We need a bar that ties cables to a 19 in rack, 100,000 a year, one per product. Take the rail face and the midpoint between the rails as datum.

- Screw holes are 232.55 mm either side, with 1.6 mm tolerance on the full spacing. Some are 9.5 mm squares with cage nuts. Screws are M5 to M6.
- The rails' inner edges are at least 225 mm from the midpoint. Overall width is 482.6 mm.
- Cables need a smooth, straight support at least 320 mm long, 25 mm or more clear of the rail face. Nothing goes beyond 45 mm, or over 15 mm high.
- It must also fit turned round, reaching in between the rails.
- 20 N hangs at the middle; sag stays under 4 mm.
- Ten must pack in 500 x 150 x 25 mm.

Use is indoors; colour is black. The shop can bend only round sections, and its punches are round.

Cable jackets want a round support, and the screws want a flat seat, so I form both from one 6.35 mm rod of C10C steel. On simple supports it sags 2.6 mm under 20 N; a 5 mm rod would sag 6.7 mm.

The ends are pressed to 2.54 mm, which spreads them to 12.45 mm, enough to cover a 9.5 mm square hole by 1.47 mm above and below. A 7.62 mm shoulder returns each end to round before its bend, since the shop can't bend a flat. It starts 223.3 mm out, so it passes between the rails when the bar is turned round.

The span's front stands 38.1 mm off the rail. Legs at 49 degrees leave 352 mm of straight span and let ten coated bars nest in 128 mm.

Slots of 10 x 6.8 mm, each pierced in three strokes of a round punch, take up the rails' tolerance. With black powder coat they are about 6.4 mm wide at the narrowest, still clear of M6.

The model, in FreeCAD:

```python
"""Lacing bar."""

from math import cos, radians, sin
import FreeCAD as App
import Part
from FreeCAD import Vector

WIDTH = 482.6
HOLE_PITCH = 465.1
SLOT_L = 10
SLOT_W = 6.8  # 6.6 when coated: the clearance hole for M6, which passes 10-32, 12-24 and M5 rack screws too
ROD_D = 6.35
DEPTH = 38.1  # rail face to the front of the span
LEG_ANGLE = 49
SPAN_BEND_R = 19  # on the centre line
TAB_BEND_R = 7  # on the centre line
TAB_L = 18  # seats a 16 mm washer
TAB_W = 1.96 * ROD_D
TAB_T = 0.4 * ROD_D  # flush with the rod's back, so that the round bend clears the rail
EDGE_R = 0.6  # the bulge of the squeezed edges
SHOULDER_L = 1.2 * ROD_D
ANGLE = radians(LEG_ANGLE)
END_L = TAB_L + SHOULDER_L
LEG_L = (DEPTH - ROD_D - (SPAN_BEND_R + TAB_BEND_R) * (1 - cos(ANGLE))) / sin(ANGLE)
SPAN_Y = ROD_D / 2 - DEPTH

rod_end = Vector(WIDTH / 2 - END_L, -ROD_D / 2, 0)
span_end = Vector(rod_end.x - (SPAN_BEND_R + TAB_BEND_R) * sin(ANGLE) - LEG_L * cos(ANGLE), SPAN_Y, 0)


def on_rim(angle):
    return rod_end + Vector(0, ROD_D / 2 * cos(radians(angle)), ROD_D / 2 * sin(radians(angle)))


def on_tab_bend(angle):
    return rod_end - Vector(TAB_BEND_R * sin(angle), TAB_BEND_R * (1 - cos(angle)), 0)


def on_span_bend(angle):
    return span_end + Vector(SPAN_BEND_R * sin(angle), SPAN_BEND_R * (1 - cos(angle)), 0)


# Pressed tab
tab = Part.makeBox(TAB_L, TAB_T, TAB_W, Vector(WIDTH / 2 - TAB_L, -TAB_T, -TAB_W / 2))
tab = tab.makeFillet(EDGE_R, [e for e in tab.Edges if e.BoundBox.XLength > TAB_L / 2])

# Shoulder: the tab's two faces narrow to points on the round, and its edges spread round it
corners = (-5, 5, 60, 120, 175, 185, 240, 300, 355)
rim = Part.Wire([
    Part.Arc(on_rim(start), on_rim((start + end) / 2), on_rim(end)).toShape()
    for start, end in zip(corners, corners[1:])
])
tab_end = min(tab.Faces, key=lambda f: f.CenterOfMass.x)
shoulder = Part.makeLoft([rim, tab_end.OuterWire], True)

# Round rod: the leg with its two bends, and half of the span
path = Part.Wire([
    Part.Arc(rod_end, on_tab_bend(ANGLE / 2), on_tab_bend(ANGLE)).toShape(),
    Part.LineSegment(on_tab_bend(ANGLE), on_span_bend(ANGLE)).toShape(),
    Part.Arc(on_span_bend(ANGLE), on_span_bend(ANGLE / 2), span_end).toShape(),
    Part.LineSegment(span_end, Vector(0, SPAN_Y, 0)).toShape(),
])
section = Part.Wire(Part.Circle(rod_end, Vector(1, 0, 0), ROD_D / 2).toShape())
rod = path.makePipeShell([section], True, False)

# Slot for the rack screw
x1 = HOLE_PITCH / 2 - (SLOT_L - SLOT_W) / 2
x2 = HOLE_PITCH / 2 + (SLOT_L - SLOT_W) / 2
r = SLOT_W / 2
slot = Part.Face(Part.Wire([
    Part.LineSegment(Vector(x1, 0, -r), Vector(x2, 0, -r)).toShape(),
    Part.Arc(Vector(x2, 0, -r), Vector(x2 + r, 0, 0), Vector(x2, 0, r)).toShape(),
    Part.LineSegment(Vector(x2, 0, r), Vector(x1, 0, r)).toShape(),
    Part.Arc(Vector(x1, 0, r), Vector(x1 - r, 0, 0), Vector(x1, 0, -r)).toShape(),
])).extrude(Vector(0, -TAB_T, 0))

bar = tab.fuse([shoulder, rod]).cut(slot)

result = bar.fuse(bar.mirror(Vector(0, 0, 0), Vector(1, 0, 0)))
Part.show(result)
```
